Under the belly of a parachute-landed aircraft, a fairing must house a folded landing cushion, its blower and the latch of its door. The datum is the front fixing, an M4 boss on the centreline; the rear one lies 281 mm aft and 9 mm higher. The belly is a cylinder of 58 mm radius, whose axis is 59 mm above the datum at the front and 9 mm higher at the rear fixing.

The door turns 90° on a 3 mm cross pin, 264 mm aft and 21.5 mm below the datum. Its two knuckles, 4 mm wide, sit 9 mm either side of the centreline. A micro servo (23 × 12 mm, screws 28 mm apart) latches its front edge, with its shaft 90 mm aft, 18 mm left and 2.5 mm below. The blower, 48 mm across and 20 mm high, draws from below through a 32 mm inlet, 37 mm aft and 7 mm right. It blows aft, and is held by two ears 9 mm above its base: one 20 mm ahead and 20 mm right of its axis, the other as far behind and left. The cushion must drop out under the centre of gravity, 184 mm aft, and pushes up with about 760 N on landing. It flies at up to 110 km/h in rain and dust; 150 a year.

This is a thin shell full of small seats, so I sinter it in PA12 with 1.4 mm walls. It is about 350 mm long and 84 mm wide. The lower edges have a 10 mm radius, and from 161 mm aft the sides close in at 8° to keep the drag down. The top edge follows the belly, so its share of the landing push passes into the fuselage over the whole rim and not through two screws.

The door opening is 164 mm long and spans the centre of gravity. Ledges 2 mm wide stop the door flush. At the hinge, a block stops it at 90°, and a rib ties the hinge to the rear screw column.

Both screw columns are 11 mm across, with 3 mm of material under a sunk head. A 2 mm cross wall carries the latch servo. The blower stands on two posts above a grille of six 4 mm slots.

The model, in build123d:

```python
"""Pannier. Belly fairing, on two screws: the cushion's bay, with the door's latch and the blower ahead of it.

X points right, Y forward, Z up. The origin lies 114 mm ahead of the front fixing and 68.5 mm above it.
"""

import math
from functools import cache
from build123d import *

CUT, KEEP = Mode.SUBTRACT, Mode.INTERSECT
RIGHT, LEFT, FORE, AFT, UP, DOWN = (1, 0, 0), (-1, 0, 0), (0, 1, 0), (0, -1, 0), (0, 0, 1), (0, 0, -1)
DOWEL_Y = -320
LATCH_SERVO = dict(length=23, width=12, axis=6, up=5, down=19, ears=33, holes=28, spline=5)
HULL_ROWS = [(-645, 25, 0), (-620, 29, 0), (-580, 38, 0), (-540, 47, 0), (-490, 54.5, 0), (-420, 58, 0),
             (-280, 58, -2), (-160, 58, -7), (-50, 58, -12), (65, 57, -14)]  # station, radius, height of the centre
TAIL_Y, FRONT_Y = HULL_ROWS[0][0], HULL_ROWS[-1][0]
HOOP_Y = (-475, -395, DOWEL_Y)
KNUCKLE_X = 9
PANNIER_W, PANNIER_Z, PANNIER_EDGE, PANNIER_WALL = 84, -90, 10, 1.4  # holds the cushion under the centre of gravity
PANNIER_SIDE = [(-438, -30, 0), (-402, PANNIER_Z, 24), (-116, PANNIER_Z, 30), (-48, -30, 0)]  # station, height, corner radius
BOAT_TAIL_Y, BOAT_TAIL, BOAT_TAIL_R = -275, 8, 300  # the pannier narrows aft: station, angle, blend
PANNIER_SEATS, PANNIER_GRIP = [(0, HOOP_Y[1], -59.5), (0, -114, -68.5)], 3
DOOR_Y = (-378, -214)
DOOR_INSET = 11
DOOR_LATCH_AT = (-18, -204, -71)
BLOWER_AT = (7, -151, PANNIER_Z + PANNIER_WALL)
BLOWER_INLET = 32
BLOWER_SCREWS = [(-20, -20), (20, 20)]
BLOWER_EAR_Z = 9
PILOT = {2.2: 1.7, 2.9: 2.3}


def at(origin, z=UP, x=None):
    """The place whose Z axis points along z."""
    return Plane(origin=origin, x_dir=x, z_dir=z).location


def around(middle, size):
    return middle - size / 2, middle + size / 2


def block(xs, ys, zs):
    """A box between pairs of limits; a single number is a size about zero."""
    limits = [sorted(v) if isinstance(v, tuple) else around(0, v) for v in (xs, ys, zs)]
    return Solid.make_box(*(b - a for a, b in limits), Plane(tuple(a for a, _ in limits)))


def rod(diameter, start, direction, length):
    return Solid.make_cylinder(diameter / 2, length, Plane(origin=start, z_dir=direction))


def hull_at(y):
    """Radius and centre height at a station, on a smooth curve through the rows."""
    k = max(i for i, row in enumerate(HULL_ROWS[:-1]) if i == 0 or row[0] <= y)
    step = HULL_ROWS[k + 1][0] - HULL_ROWS[k][0]
    t, sizes = (y - HULL_ROWS[k][0]) / step, []
    for column in (1, 2):
        rates = [(b[column] - a[column]) / (b[0] - a[0]) for a, b in zip(HULL_ROWS, HULL_ROWS[1:])]
        slopes = [rates[0], *(2 * p * q / (p + q) if p * q > 0 else 0 for p, q in zip(rates, rates[1:])), rates[-1]]
        a, b = HULL_ROWS[k][column], HULL_ROWS[k + 1][column]
        sizes.append(a + t * t * (3 - 2 * t) * (b - a) + step * t * (1 - t) * ((1 - t) * slopes[k] - t * slopes[k + 1]))
    return sizes


@cache
def hull(inset=0.0):
    """The fuselage's body; it runs a little past both ends."""
    stations = [TAIL_Y - 5 + (FRONT_Y - TAIL_Y + 10) * k / 14 for k in range(15)]
    return Solid.make_loft([Wire.make_circle(hull_at(y)[0] - inset, Plane(origin=(0, y, hull_at(y)[1]), x_dir=(-0.2, 0, -1), z_dir=FORE)) for y in stations])


BLOWER = Pos(*BLOWER_AT)
DOOR_LATCH = at(DOOR_LATCH_AT, AFT, LEFT)
DOOR_HINGE = (0, DOOR_Y[0], PANNIER_Z)


def paired(*solids):
    return [*solids, *(s.mirror(Plane.YZ) for s in solids)]


def side_view(corners):
    """An outline seen from the right: station, height and corner radius."""
    with BuildSketch() as outline:
        with BuildLine():
            Polyline(*[corner[:2] for corner in corners], close=True)
        make_face()
        for y, z, radius in corners:
            if radius:
                fillet(outline.vertices().sort_by_distance((y, z, 0))[0], radius)
    return outline.face()


def servo_seat(latch):
    """Bosses for a latch servo's ears; and its window and pilot holes."""
    middle = LATCH_SERVO["axis"] - LATCH_SERVO["length"] / 2
    ears = [(x, 0, 0) for x in around(middle, LATCH_SERVO["holes"])]
    room = block(around(middle, LATCH_SERVO["length"] + 0.5), LATCH_SERVO["width"] + 0.5, 18)
    return [latch * rod(7, p, DOWN, 8) for p in ears], [latch * room, *(latch * rod(PILOT[2.2], p, DOWN, 8) for p in ears)]


def pannier_plan(inset):
    """What lies between the pannier's sides."""
    half, rear = PANNIER_W / 2 - inset, PANNIER_SIDE[0][0] - 2
    tail = half - (BOAT_TAIL_Y - rear) * math.tan(math.radians(BOAT_TAIL))
    right = [(tail, rear, 0), (half, BOAT_TAIL_Y, BOAT_TAIL_R), (half, 0, 0)]
    return Solid.extrude(side_view(right + [(-x, y, radius) for x, y, radius in right[::-1]]), (0, 0, -100))


def pannier_body(inset):
    with BuildPart() as body:
        with BuildSketch(Plane.YZ):
            add(side_view(PANNIER_SIDE))
            if inset:
                offset(amount=-inset)
        extrude(amount=PANNIER_W, both=True)
        add(pannier_plan(inset), mode=KEEP)
        fillet(body.edges().filter_by(Axis.Y).group_by(Axis.Z)[0], PANNIER_EDGE - inset)
    return body.part


floor, (_, hinge_y, hinge_z), latch_y = BLOWER_AT[2], DOOR_HINGE, DOOR_LATCH_AT[1]
bosses, holes = servo_seat(DOOR_LATCH)
with BuildPart() as room:
    add(pannier_body(PANNIER_WALL))
    add([block((-50, 6), (latch_y, latch_y + 2), (-95, -20)), *bosses, *(rod(11, seat, DOWN, 40) for seat in PANNIER_SEATS)], mode=CUT)
    add([BLOWER * rod(7, (x, y, BLOWER_EAR_Z), DOWN, 12) for x, y in BLOWER_SCREWS], mode=CUT)
    add(paired(block((0, 50), (hinge_y + 10, DOOR_Y[1] - 10), (-95, floor + 1.4)) - pannier_plan(DOOR_INSET + 2)), mode=CUT)  # the door shuts against these ledges
with BuildPart() as pannier:
    add(pannier_body(0))
    add(room.part, mode=CUT)
    add(hull(-0.1), mode=CUT)
    add([block(100, 1000, (-38, 0)), pannier_plan(DOOR_INSET) & block(PANNIER_W, DOOR_Y, (-95, floor))], mode=CUT)
    add([rod(7, (-17, hinge_y, hinge_z), RIGHT, 34), block(12, (hinge_y - 4, hinge_y), (hinge_z - 6, floor))])  # hinge, and the door's stop
    add(block(6, (PANNIER_SEATS[0][1], hinge_y - 1), (floor - 0.5, floor + 8)))
    add([*paired(block(around(KNUCKLE_X, 4.6), around(hinge_y, 8.4), around(hinge_z, 10))), rod(3.2, (-15, hinge_y, hinge_z), RIGHT, 60)], mode=CUT)
    add([*holes, *(BLOWER * rod(PILOT[2.9], (x, y, BLOWER_EAR_Z), DOWN, 8.5) for x, y in BLOWER_SCREWS)], mode=CUT)
    for seat in PANNIER_SEATS:
        add([rod(4.4, seat, DOWN, 5), rod(8.4, Vector(seat) - (0, 0, PANNIER_GRIP), DOWN, 40)], mode=CUT)
    with BuildSketch(Plane(BLOWER_AT)):
        with GridLocations(5.5, 1, 6, 1):
            Rectangle(4, BLOWER_INLET)
        Circle(BLOWER_INLET / 2, mode=KEEP)
    extrude(amount=-3, mode=CUT)  # the blower's grille

result = pannier.part
```
